- Handle that draws a drive tray into its rack against 40 N and pushes it out again, with up to 15 N from a finger.
- Datum: pivot axis, lever shut; u across the tray's front, v outwards, z along the axis from mid-height.
- Pivot: 1.5 mm pin between bearings 6.5 mm apart; stopped at 42° open, and shut by a seat at v -0.9, from u 15.4 to 16.8.
- Rack's lip: from u -3.65 outwards, v 0 to 2.7. Open, nothing behind the lip may pass u -3.5. Travel needed: 2 mm each way.
- Room: pocket 8.1 mm high behind v 2.5, out to u 20; floor at v -3.8, raised to v -1.4 from u 1.8 to 17. Nothing beyond v 9.3.
- Fixed catch: flexing arm with its face at u 17.9 and a 0.6 mm barb cresting at v 1.9.
- Lock: 5.5 mm key shank at u 11.7; its bolt swings to u 15.4 at v 0.5 to 1.6 and must block opening.
- Opening spring: 2.4 mm coil round the pin, z -3.2 to -1.4, with a 5.5 mm leg pushing at v 1.4.
- Quantity: 20,000 a year.

The claw and the finger's pull both bend this piece, so it is moulded in PBT with 30 % glass.

The claw reaches 4.6 mm from the pin. Open, it draws in to u -3.42 and passes the lip; shutting swings it out behind. It thickens from 0.9 mm at its tip to 2 mm at the knuckle: 53 N square to the slanting claw x 2.6 mm, over a section 6.2 x 2 mm, gives 33 MPa. The front plate's heel, at u -3.7, pushes off the lip when the lever opens.

The 6 mm key hole leaves little of the 9.5 mm high, 1.5 mm thick plate. A keel 1.2 mm wide and 5.1 mm deep runs past it. The hole grazes it, down to 0.9 mm wide, and it still carries 15 N x 12.3 mm alone at about 44 MPa.

Behind the plate, a stem has a nose on each side: one for the catch, one that the bolt overlaps by 0.8 mm. A recess takes the spring. The tab slants out to v 8.2, leaving room for a finger behind it.

The model, in FreeCAD:

```python
"""Lever. Its claw reaches behind the lip of the rack's cage and draws the tray home; its heel pushes off that lip."""

from math import radians, sin, tan
import FreeCAD as App
import Part
from FreeCAD import Vector

DRAFT = 0.5
PLAY = 0.1
PIN_D = 1.5
HUB_H = 6.5
BARB = 0.6
HOLD_ANGLE = 63
LEVER_H = 9.5
LEVER_IN = 2.8
LEVER_OUT = 4.3
LEVER_PLAN = [(-3.7, LEVER_IN, 0.3), (18.8, LEVER_IN, 1), (24.3, 7.1, 0.6), (23.4, 8.2, 0.6), (18.8, LEVER_OUT, 2), (-1.4, LEVER_OUT, 4), (-3.7, 3.5, 0.3)]
KNUCKLE_R, KNUCKLE_H, COIL_ROOM, CLAW_L, CLAW_T = 2, HUB_H - 3 * PLAY, 1.9, 4.6, 0.9
CLAW_R, ROOM_R = 1.3, 1.4  # radii at the claw's root and round the spring's coil
KEY_U, KEY_V, KEY_HOLE = 11.7, LEVER_IN - 0.5, 6
SPINE_U, SPINE_V = 8, 1.4  # spine from the knuckle
KEEL_US, KEEL_V, KEEL_ZS = (3.5, 5.2, 11, 17), -0.8, (-3.9, -2.7)  # deep rib that carries the lever's bending past the key hole
CATCH_U, CATCH_V, CATCH_W, CATCH_H, STEM_T, NOSE_V, SHOULDER_V, BEAD_W, BEAD_V = 16.2, 1.6, 3.2, 6, 1, -0.9, 0.3, 1.2, 2.4
CLAW_BACK = [(-CLAW_L, -CLAW_T), (-KNUCKLE_R, -KNUCKLE_R)]
HOLD_RISE = BARB / tan(radians(HOLD_ANGLE))


def outline(corners, z=0, inset=0):
    """A wire at z from its corners: (x, y), or (x, y, radius) where rounded. An inset needs them counterclockwise."""
    points = [Vector(c[0], c[1], z) for c in corners]
    bends = []
    for i, corner in enumerate(corners):
        back = (points[i - 1] - points[i]).normalize()
        ahead = (points[(i + 1) % len(points)] - points[i]).normalize()
        middle = (back + ahead).normalize()
        half = back.getAngle(ahead) / 2
        shift = inset if ahead.cross(back).z > 0 else -inset  # inner corners move the other way
        tip = points[i] + middle * (shift / sin(half))
        if len(corner) == 3:
            radius = corner[2] - shift
            reach = radius / tan(half)
            bends.append((tip + back * reach, tip + middle * (radius / sin(half) - radius), tip + ahead * reach))
        else:
            bends.append((tip,))
    edges = []
    for i, bend in enumerate(bends):
        edges.append(Part.LineSegment(bends[i - 1][-1], bend[0]).toShape())
        if len(bend) == 3:
            edges.append(Part.Arc(*bend).toShape())
    return Part.Wire(edges)


def prism(corners, z, height):
    """A straight solid that rises from z."""
    return Part.Face(outline(corners, z)).extrude(Vector(0, 0, height))


def drafted(corners, height):
    """A solid that rises from z = 0 and narrows by the draft."""
    return Part.makeLoft([outline(corners), outline(corners, height, height * tan(radians(DRAFT)))], True, True)


neck, ramp = CATCH_W / 2 - BARB - PLAY, CATCH_V + HOLD_RISE * (BARB + PLAY) / BARB

# claw, knuckle and spine
claw = drafted([(-KNUCKLE_R, LEVER_IN + 0.5), (-KNUCKLE_R, 0, CLAW_R), (-CLAW_L, 0), *CLAW_BACK, (KNUCKLE_R, -KNUCKLE_R, KNUCKLE_R),
                (KNUCKLE_R, SPINE_V, 1.2), (SPINE_U - 1, SPINE_V, 1), (SPINE_U, LEVER_IN + 0.1), (SPINE_U, LEVER_IN + 0.5)], KNUCKLE_H / 2)

lever = drafted(LEVER_PLAN, LEVER_H / 2).fuse(claw)
lever = lever.fuse(lever.mirror(Vector(0, 0, 0), Vector(0, 0, 1))).removeSplitter()

# room for the spring, behind a wall that ties the claw to the lever
room = prism([(-ROOM_R, -LEVER_IN), (KEEL_US[0], -LEVER_IN), (KEEL_US[0], SPINE_V), (-ROOM_R, SPINE_V, ROOM_R)],
             -LEVER_H / 2, (LEVER_H - KNUCKLE_H) / 2 + COIL_ROOM)

start, rise, full, end = KEEL_US
keel = prism([(start, LEVER_IN + 0.5), (start, SPINE_V), (rise, SPINE_V, 8), (full, KEEL_V, 4), (CATCH_U, KEEL_V, 0.5), (end, BEAD_V), (end, LEVER_IN + 0.5)],
             KEEL_ZS[0], KEEL_ZS[1] - KEEL_ZS[0])

# bead beside the catch
bead = Part.makeBox(BEAD_W, 1, -2 * KEEL_ZS[0], Vector(CATCH_U, BEAD_V, KEEL_ZS[0]))
bead = bead.makeFillet(0.3, [e for e in bead.Edges if abs(e.tangentAt(e.FirstParameter).z) > 0.9])

# one barb for the catch, one for the lock's bolt
catch = prism([(neck, LEVER_IN + 0.5), (neck, ramp), (CATCH_W / 2, CATCH_V),
               (CATCH_W / 2, CATCH_V - 0.4), (STEM_T / 2, NOSE_V), (-STEM_T / 2, NOSE_V), (-CATCH_W / 2, NOSE_V + 0.3),
               (-CATCH_W / 2, SHOULDER_V), (-STEM_T / 2, SHOULDER_V), (-STEM_T / 2, LEVER_IN + 0.5)],
              -CATCH_H / 2, CATCH_H).translated(Vector(CATCH_U, 0, 0))

pin_hole = Part.makeCylinder((PIN_D + 2 * PLAY) / 2, 2 * LEVER_H, Vector(0, 0, -LEVER_H))
key_hole = Part.makeCylinder(KEY_HOLE / 2, LEVER_OUT, Vector(KEY_U, KEY_V, 0), Vector(0, 1, 0))

result = lever.cut(room).fuse(keel).fuse(bead).fuse(catch).cut(pin_hole).cut(key_hole).removeSplitter()
Part.show(result)
```
